A hobby servo is closed from below by this cover, which also takes the heads of the case screws. Measure from the middle of the servo's base, z up, y toward the lead, in mm.
- It meets the middle case at z 2.6. The rim there is 40.5×18.9 with bowed ends, and its wall is 1.0 thick. In each corner inside it, a boss reaches 2.15 from the screw's axis.
- Four screws at x ±7.3, y ±17.7: shank ø2, head ø3.1×1.2, underside of head at z 1.4. No head may stand below the base.
- The circuit board is 16.4 wide, centred on x 0. Its underside is at z 3.4, and its parts need 2 of height below it. It is held only by solder joints and must survive a 1 m drop in a padded bag.
- The rubber lead seal sits in a 6×3 opening centred at z 3.7 in the +y end. Its inner flange is 7.4×4.4.
- Keep road dust out of the joint.
- 100,000 are needed a year.

This is a shallow tray that pulls straight from an injection mould. PBT-GF30 keeps it flat and stiff under four screws.

The floor is 1.0 thick, which leaves 2.4 under the board. A lip 0.65 thick enters the middle case with 0.12 of play on each side and covers the joint against dust. It rises to z 3.2, just 0.2 below the board, so in a drop the board's edges land on it before the solder joints bend far.

The screw heads bear on seats 1.4 above the base. They end 0.2 inside the base, with 1.2 of plastic under each head. The corners round them are relieved by 0.7.

The end wall is notched for the lower edge of the lead seal, and a wider pocket behind it clears the seal's inner flange.

CAD program (FreeCAD, mm):

```python
"""Bottom cover."""

import FreeCAD as App
import Part
from FreeCAD import Vector
import math

CASE_W, CASE_L = 19.4, 41  # at the top of the middle case, which tapers toward this cover
END_BOW, CORNER_R = 50, 2.2
LOWER_SEAM = 2.6
SHOW_DRAFT = 1
WALL = 1
WAIST_IN = 0.25  # what that taper takes off each side by the joint with this cover
EDGE_R, SEAM_BREAK = 0.4, 0.12
LIP_W = 0.65
SCREW_X, SCREW_Y, CORNER_BOSS_R = 7.3, 17.7, 1.9
SCREW_HEAD_D = 3.1
SCREW_SEAT = 1.4
SCREW_HOLE = 2.2
RELIEF_H, FLOOR = 0.7, 1
PLAY = 0.12
DECK_Z = 23.4
DECK_T = 1.2
BLEND = 0.4
MOTOR_L = 18
MOTOR_Z = DECK_Z - DECK_T
BOARD_T = 0.8
BOARD_Z, BOARD_GAP = MOTOR_Z - MOTOR_L - BOARD_T, 0.2
EXIT_Z = 3.7
EXIT_W = 6
EXIT_H = 3
FLANGE = 0.7
CORNERS = [(sx * SCREW_X, sy * SCREW_Y) for sx in (-1, 1) for sy in (-1, 1)]


def bowed(width, length, bow, corner=0):
    """A rectangle whose ends bow outward."""
    bow_y = length / 2 - bow
    # Centre of the corner's arc, and where that arc meets the bow
    cx = width / 2 - corner
    cy = bow_y + math.sqrt((bow - corner) ** 2 - cx ** 2)
    angle = math.atan2(cy - bow_y, cx)
    tx, ty = cx + corner * math.cos(angle), cy + corner * math.sin(angle)
    mx, my = cx + corner * math.cos(angle / 2), cy + corner * math.sin(angle / 2)
    edges = []
    for way in (1, -1):
        side_start = Vector(way * width / 2, -way * cy, 0)
        side_end = Vector(way * width / 2, way * cy, 0)
        bow_start = Vector(way * tx, way * ty, 0)
        bow_end = Vector(-way * tx, way * ty, 0)
        edges.append(Part.LineSegment(side_start, side_end).toShape())
        if corner:
            edges.append(Part.Arc(side_end, Vector(way * mx, way * my, 0), bow_start).toShape())
        edges.append(Part.Arc(bow_start, Vector(0, way * length / 2, 0), bow_end).toShape())
        if corner:
            next_side = Vector(-way * width / 2, way * cy, 0)
            edges.append(Part.Arc(bow_end, Vector(-way * mx, way * my, 0), next_side).toShape())
    return Part.Wire(edges)


def case_outline(inset=0):
    return bowed(CASE_W - 2 * inset, CASE_L - 2 * inset, END_BOW - inset, CORNER_R - inset)


def upright(edge):
    return edge.BoundBox.ZLength > 0.1


def corner_blocks(radius, height):
    """What lies within the radius of a case screw, and outward of it."""
    size = 10 + 2 * radius
    blocks = []
    for sx in (-1, 1):
        for sy in (-1, 1):
            corner = Vector(sx * (SCREW_X + 5) - size / 2, sy * (SCREW_Y + 5) - size / 2, 0)
            block = Part.makeBox(size, size, height, corner)
            blocks.append(block.makeFillet(radius, [e for e in block.Edges if upright(e)]))
    return Part.makeCompound(blocks)


def room(inset, height, blend=BLEND + 0.2):
    """The inside of the case, between its four screw bosses."""
    outline = bowed(CASE_W - 2 * inset, CASE_L - 2 * inset, END_BOW - inset)
    inside = Part.Face(outline).extrude(Vector(0, 0, height))
    inside = inside.cut(corner_blocks(CORNER_BOSS_R + inset - WALL, height))
    if blend:
        inside = inside.makeFillet(blend, [
            e for e in inside.Edges
            if upright(e) and (abs(e.CenterOfMass.x) > SCREW_X + 0.01 or abs(e.CenterOfMass.y) > SCREW_Y + 0.01)
        ])
    return inside


def make_bottom_cover():
    lip = WAIST_IN + WALL + PLAY
    # The sides lean in as they leave the seam
    lean = LOWER_SEAM * math.tan(math.radians(SHOW_DRAFT))
    seam = case_outline(WAIST_IN).translated(Vector(0, 0, LOWER_SEAM))
    cover = Part.makeLoft([case_outline(WAIST_IN + lean), seam], True, True)
    cover = cover.makeFillet(EDGE_R, [e for e in cover.Edges if e.CenterOfMass.z < 0.001])
    cover = cover.makeChamfer(SEAM_BREAK, [e for e in cover.Edges if e.CenterOfMass.z > LOWER_SEAM - 0.001])

    # The lip enters the middle case, and ends just under the board's edges to catch them in a knock
    rim = room(lip, BOARD_Z - BOARD_GAP - LOWER_SEAM)
    cover = cover.fuse(rim.translated(Vector(0, 0, LOWER_SEAM))).removeSplitter()
    pocket = room(lip + LIP_W, BOARD_Z - FLOOR, 0)
    cover = cover.cut(pocket.translated(Vector(0, 0, FLOOR)))
    cover = cover.makeFillet(BLEND - 0.1, [e for e in cover.Edges if abs(e.CenterOfMass.z - FLOOR) < 0.01])

    # Relieved corners, with seats for the screw heads
    cover = cover.cut(corner_blocks(CORNER_BOSS_R + 0.1, RELIEF_H))
    for x, y in CORNERS:
        cover = cover.cut(Part.makeCylinder(SCREW_HEAD_D / 2 + 0.1, SCREW_SEAT, Vector(x, y, 0)))
        cover = cover.cut(Part.makeCylinder(SCREW_HOLE / 2, LOWER_SEAM, Vector(x, y, 0)))

    # Bed of the grommet
    cover = cover.cut(Part.makeBox(EXIT_W, 6, EXIT_H, Vector(-EXIT_W / 2, CASE_L / 2 - 3, EXIT_Z - EXIT_H / 2)))
    flange_w = EXIT_W + 2 * FLANGE + 0.4
    cover = cover.cut(Part.makeBox(flange_w, 2, BOARD_Z, Vector(-flange_w / 2, CASE_L / 2 - lip - 2, FLOOR)))
    return cover.removeSplitter()


result = make_bottom_cover()
Part.show(result)
```
